An air distributor sits on the back of a therapy glove's wrist. Please design the housing that carries it on the cloth.

Datum: the middle of a row of four hand valves, on the line through their centres, 17 mm above the cloth. x runs to the rear and falls by 5°. The distributor is 65 mm wide, 9.6 mm high and centred on the datum's height, from x = 7.5 to 18.4 mm. Valve shanks of 7 mm enter its front at y = ±9.15 and ±27.45 mm. At the rear leave a tube, 5.9 mm over its barb, at y = 25.45 mm, and a hose, 6.6 mm, at y = -5.55 mm. The valves' barrels have a radius of 4.8 mm. Their handles turn 7 mm above the datum and reach 8.7 mm from their axes. A user may push a handle with 20 N. The cloth is 80 mm wide here. 30,000 a year.

The handles swing over the housing, so its roof is set first: 6.2 mm above the valves' line, 0.8 mm under the handles. The roof is 1.4 mm thick, and its inside meets the distributor's top, which is glued there. The front wall stands 1.2 mm clear of the barrels.

Six notches, 6.4 and 7.4 mm wide, let shanks, tube and hose through. They are open below, so the housing drops over the finished distributor, and the mould's core can form them.

A push on a handle goes down through the walls to a 1.1 mm flange on the cloth. The flange reaches 3.6 mm past each end, 78.2 mm in all, and has five 1.2 mm stitch holes a side at 4 mm pitch. Sewing suits a soft base that glue would peel from.

It is moulded in ABS, with 1° of draft and 1.8 mm rounded upper edges against snagging sleeves. A shallow line over roof and ends and a sunk panel in the roof, both 0.3 mm deep, mark it. The ends have no panel: sunk in a wall, it would be closed above, and its 0.3 mm step would lock the housing in a mould that opens upward. The line and the roof's panel are open above and come free.

CAD program (FreeCAD, mm):

```python
"""Manifold cover: the distributor's housing.

The origin lies on the cloth, under the valve at the brief's y = 27.45, and z stands square to the cloth.
The brief's datum is at (0, -27.45, 17) here; TILT gives its 5 degrees.
"""

import math

import FreeCAD as App
import Part
from FreeCAD import Vector

VALVE_PITCH, VALVE_H, VALVE_TILT = 18.3, 17, 5
SHANK_D = 7
PORT_SHOULDER = 7.5
TUBE, HOSE = (5, 3), (6, 4)  # outside and bore
ROW_MID = -1.5 * VALVE_PITCH
HEADER_H = 9.6
HEADER_END = 17
THUMB_PORT_Y, HOSE_PORT_Y = -2, -33
COVER_W, COVER_REAR, COVER_WALL, COVER_FLANGE, COVER_EDGE_R = 71, 22, 1.4, 3.6, 1.8
COVER_SEAM_X, PANEL_SUNK, PANEL_X, ROOF_PANEL = 9.6, 0.3, 15.2, (8, 63)  # the seam behind its front, and the sunk panel in its roof
STITCH_D, STITCH_PITCH, STITCHES = 1.2, 4, 5
TILT = App.Placement(Vector(0, 0, VALVE_H), App.Rotation(Vector(0, 1, 0), VALVE_TILT))


def rounded_rectangle(centre, length, width, radius):
    """A wire round centre, parallel to the cloth."""
    arcs = []
    for i, (sx, sy) in enumerate([(1, 1), (-1, 1), (-1, -1), (1, -1)]):
        corner = centre + Vector(sx * (length / 2 - radius), sy * (width / 2 - radius), 0)
        arcs.append(Part.makeCircle(radius, corner, Vector(0, 0, 1), 90 * i, 90 * i + 90))
    edges = []
    for arc, following in zip(arcs, arcs[1:] + arcs[:1]):
        edges += [arc, Part.makeLine(arc.valueAt(arc.LastParameter), following.valueAt(following.FirstParameter))]
    return Part.Wire(edges)


def tapered_block(centre, length, width, radius, height, taper):
    """A rounded block that stands on centre and narrows upward by taper degrees a side."""
    inward = height * math.tan(math.radians(taper))
    bottom = rounded_rectangle(centre, length, width, radius)
    top = rounded_rectangle(centre + Vector(0, 0, height), length - 2 * inward, width - 2 * inward, radius - inward)
    return Part.makeLoft([bottom, top], True, True)


def cover_body(inset):
    """The cover's outside, or with an inset its room: front and roof follow the tilted manifold."""
    block = tapered_block(Vector(0, ROW_MID, 0), 2 * (COVER_REAR - inset), COVER_W - 2 * inset, 3 - inset, VALVE_H + HEADER_H, 1)
    front, roof = PORT_SHOULDER - 0.1 - COVER_WALL + inset, HEADER_H / 2 + COVER_WALL - inset
    limits = Part.makeBox(30 - front, 2 * COVER_W, roof + 20, Vector(front, -COVER_W, -20))
    body = block.common(limits.transformed(TILT.toMatrix())).Solids[0]
    roof_face = max(body.Faces, key=lambda face: face.CenterOfMass.z)
    front_face = min(body.Faces, key=lambda face: face.CenterOfMass.x)
    # the roof's whole rim, and the front's two upright edges
    rims = roof_face.Edges + [e for e in front_face.Edges if 1 < e.CenterOfMass.z < VALVE_H]
    return body.makeFillet(COVER_EDGE_R - inset, rims)


def cover_lines():
    """The seam that runs over the cover, and the sunk panel in its roof. Both are open above, so that the mould frees them."""
    height, taper = VALVE_H + HEADER_H, -0.6
    low, high = 0.3, 0.3 - height * math.tan(math.radians(taper))  # half the seam's width
    y = ROW_MID - COVER_W
    profile = Part.makePolygon([
        Vector(COVER_SEAM_X - low, y, COVER_WALL),
        Vector(COVER_SEAM_X + low, y, COVER_WALL),
        Vector(COVER_SEAM_X + high, y, COVER_WALL + height),
        Vector(COVER_SEAM_X - high, y, COVER_WALL + height),
        Vector(COVER_SEAM_X - low, y, COVER_WALL),
    ])
    seam = Part.Face(profile).extrude(Vector(0, 2 * COVER_W, 0))
    panel = tapered_block(Vector(PANEL_X, ROW_MID, COVER_WALL), *ROOF_PANEL, 1.5, height, taper)
    return seam.fuse(panel).cut(cover_body(PANEL_SUNK))


def cover_slots():
    """The notches for the valves' shanks, the tube and the hose. They are open below, so that the cover drops over the distributor."""
    slots = [(PORT_SHOULDER - 1, -k * VALVE_PITCH, SHANK_D + 0.4) for k in range(4)] + [(COVER_REAR + 0.5, THUMB_PORT_Y, TUBE[0] + 1.4), (COVER_REAR + 0.5, HOSE_PORT_Y, HOSE[0] + 1.4)]
    notches = []
    for x, y, width in slots:
        port = TILT.multVec(Vector(x, 0, 0))
        start, top = port.x + 3, port.z + width / 2 + 0.5
        height = VALVE_H + 6
        low = (width + 0.8) / 2
        high = low - height / math.tan(math.radians(89))
        profile = Part.makePolygon([
            Vector(start, y - low, top - height),
            Vector(start, y + low, top - height),
            Vector(start, y + high, top),
            Vector(start, y - high, top),
            Vector(start, y - low, top - height),
        ])
        notch = Part.Face(profile).extrude(Vector(-11.5 if x < HEADER_END else -6, 0, 0))
        shoulders = [e for e in notch.Edges if e.CenterOfMass.z > top - 0.01 and e.BoundBox.XLength > 1]
        notches.append(notch.makeFillet(width / 2 - 0.6, shoulders))
    return notches[0].multiFuse(notches[1:])


# the flange that is stitched to the hand back
flange_x = COVER_REAR / 2 - 1.5
flange = Part.Face(rounded_rectangle(Vector(flange_x, ROW_MID, 0), COVER_REAR + 1, COVER_W + 2 * COVER_FLANGE, 3)).extrude(Vector(0, 0, 1.1))
for i in range(STITCHES):
    for side in (-1, 1):
        x = flange_x + (i - (STITCHES - 1) / 2) * STITCH_PITCH
        y = ROW_MID + side * (COVER_W + COVER_FLANGE - 0.4) / 2
        flange = flange.cut(Part.makeCylinder(STITCH_D / 2, 3, Vector(x, y, -1)))

part = cover_body(0).fuse(flange).removeSplitter()
part = part.cut(cover_body(COVER_WALL)).cut(cover_slots()).cut(cover_lines())

result = part.removeSplitter()
Part.show(result)
```
